Your part is the housing round a slider's motor, its encoder and some slack cable. It stands between a bracket and a flat end cap, both 78 x 62 mm with 2 mm corners, that lie 99 mm apart. Four M3 screws run from the cap to threads in the bracket, at (±35.5, ±27.5) from the motor's axis.

The motor is 56.4 mm square and rises 55 mm above the bracket. A plug on its +x side reaches x 35.4, between y -16.2 and +1.2. The cover is lifted off lengthwise for service, over motor and plug. On the +x side the slider's body leaves 39.5 mm from the axis.

It has to stand knocks and the clamping of its screws, and should help the motor to lose heat. Shop air, 0 to 40 °C. The plan is 2,000 a year.

A tube of constant section, open at both ends, is an extrusion: 6063-T6, sawn, faced to 99 mm, tumbled and anodised. Aluminium also spreads the motor's heat better than a plastic shell would.

The outline matches bracket and cap. With a wall of 1.6 mm, the motor has 1.2 mm above and below and 9.2 mm at the sides, so its plug passes with 2 mm to spare when the cover is lifted.

The long screws need guiding and the thin wall needs stiff corners, so one rib in each corner does both. Each rib has a 3.4 mm port for the screw, opened to the inside by a 2.2 mm slit. A closed hole would need a slender core of its own in the die; the slit lets the port be part of the tube's main core. It is narrower than the screw, which therefore can't slip out. No hole has to be drilled or tapped.

The model, in FreeCAD:

```python
"""Motor cover."""

import math
import FreeCAD as App
import Part
from FreeCAD import Vector

CLEAR = {2: 2.2, 3: 3.4, 4: 4.5}  # ISO 273 medium; fine for M2
POD_WIDTH = 78
POD_HEIGHT = 62
POD_R = 2
TUBE_LENGTH = 99
END_CAP_SCREWS = [(a * 35.5, b * 27.5) for a in (-1, 1) for b in (-1, 1)]
TUBE_WALL = 1.6
CORNER_RIB = 7
PORT_SLIT = 2.2


def profile(corners):
    """A flat face through corners (x, y, radius)."""
    points = [Vector(x, y, 0) for x, y, radius in corners]
    arcs = []
    for i, (x, y, radius) in enumerate(corners):
        p = points[i]
        u = (points[i - 1] - p).normalize()
        v = (points[(i + 1) % len(points)] - p).normalize()
        half_angle = u.getAngle(v) / 2
        setback = radius / math.tan(half_angle)
        middle = p + (u + v).normalize() * (radius / math.sin(half_angle) - radius)
        arcs.append((p + u * setback, middle, p + v * setback))
    edges = []
    for i, arc in enumerate(arcs):
        edges.append(Part.LineSegment(arcs[i - 1][2], arc[0]).toShape())
        edges.append(Part.Arc(*arc).toShape())
    return Part.Face(Part.Wire(edges))


def both_sides(half):
    """The corners of a symmetric outline from those of its +x half."""
    return half + [(-x, *rest) for x, *rest in reversed(half)]


def motor_cover():
    """A tube with an open port for a through screw in each corner."""
    x, y, rib_x, rib_y = POD_WIDTH / 2 - TUBE_WALL, POD_HEIGHT / 2 - TUBE_WALL, POD_WIDTH / 2 - CORNER_RIB, POD_HEIGHT / 2 - CORNER_RIB
    corner = [(x, rib_y, 1.5), (rib_x, rib_y, 3), (rib_x, y, 1.5)]
    length = Vector(0, 0, TUBE_LENGTH)
    outline = both_sides([(POD_WIDTH / 2, b * POD_HEIGHT / 2, POD_R) for b in (-1, 1)])
    cavity = both_sides([(a, -b, r) for a, b, r in reversed(corner)] + corner)
    tube = profile(outline).extrude(length).cut(profile(cavity).extrude(length))
    for at in END_CAP_SCREWS:
        inward = math.degrees(math.atan2(-math.copysign(1, at[1]), -math.copysign(1, at[0])))
        hole = Part.makeCylinder(CLEAR[3] / 2, TUBE_LENGTH)
        slit = Part.makeBox(CORNER_RIB, PORT_SLIT, TUBE_LENGTH, Vector(0, -PORT_SLIT / 2, 0))
        for tool in (hole, slit):
            tool.Placement = App.Placement(Vector(*at, 0), App.Rotation(Vector(0, 0, 1), inward))
            tube = tube.cut(tool)
    return tube


result = motor_cover()
Part.show(result)
```
